A vertical ram rises to 210 mm below the open top of a machine frame, and the opening must be shut without hiding the ram. Take the frame's outer corner as datum: the frame is 330 mm wide, of 40 mm steel tube, and a welded bar crosses it from 424 mm along, standing 12 mm above the tubes. Flush M5 threads lie at 20 and 404 mm along, each at 20 and 310 mm across. A hand may lean on the cover with 100 N, and no gap beside the bar may pass a finger. The air is at 10 to 40 °C. Five are made a year.

Seeing the ram and stopping a hand point to clear polycarbonate, which bends under a blow where acrylic would crack. It is routed from 5 mm sheet.

The crossbar sets the length. The pane stops 5 mm short of it, at 419 mm, so that edge has no tube beneath it and is the soft one. Under 100 N it is estimated to sag about 8 mm, to be tested, which still leaves some 200 mm to the ram.

The other edges stand 8 mm in from the frame's sides and lap the tubes by 32 mm. The pane is therefore 411 x 314 mm. Its four holes are 8 mm for M5 screws. That gives 1.5 mm each way for weld scatter and for the plastic, which grows about 0.4 mm more than steel between the holes in 20 K.

The part in FreeCAD (millimetres):

```python
"""Ram roof pane."""

import FreeCAD as App
import Part
from FreeCAD import Vector

TUBE = 40
HALF = TUBE / 2
LENGTH = 1390
WIDTH = 330
MID_X = LENGTH / 2
BAY_X = 540  # beyond this pane: a deeper, roofed bay of the frame starts here
BAY_Y = 1140  # back of the bay
BAR_X = 440
BAR_W = 32
FRONT_PANE_T = 5
PANE_HOLE = 8
EDGE_SCREW = 15
END_YS = (HALF, WIDTH - HALF, BAY_Y - HALF)
WELD_GAP = 5
ROOF_INSET = 8  # over the ram the roof stands back from the frame's edges
RAM_ROOF_X, TONGUE_X = (BAR_X + side * (BAR_W / 2 + WELD_GAP) for side in (-1, 1))  # the roof's edges on both sides of the welded bar; this pane ends at the first
ROOF_SCREW_XS = (RAM_ROOF_X - EDGE_SCREW, TONGUE_X + EDGE_SCREW)
CORNER_R = 2


def flat(us, vs, thickness, d, points):
    """A sheet that spans us by vs on the machine, with its origin at the first corner."""
    sheet = Part.makeBox(us[1] - us[0], vs[1] - vs[0], thickness)
    corners = [e for e in sheet.Edges if abs(e.Vertexes[0].Z - e.Vertexes[-1].Z) > thickness / 2]
    sheet = sheet.makeFillet(CORNER_R, corners)
    holes = [Part.makeCylinder(d / 2, thickness, Vector(u - us[0], v - vs[0], 0)) for u, v in points]
    return sheet.cut(holes)


POSTS = [(x, y) for y in (HALF, WIDTH - HALF) for x in (HALF, MID_X, LENGTH - HALF)] + [(x, BAY_Y - HALF) for x in (BAY_X + HALF, LENGTH - HALF)]
ON_TOP_RAILS = [(x, y) for x in ROOF_SCREW_XS for y in END_YS[:2]]
RAM_ROOF_PANE = flat((ROOF_INSET, RAM_ROOF_X), (ROOF_INSET, WIDTH - ROOF_INSET), FRONT_PANE_T, PANE_HOLE,
                     [(x, y) for x, y in POSTS + ON_TOP_RAILS if x < BAR_X])  # shuts the way in over the ram

result = RAM_ROOF_PANE
Part.show(result)
```
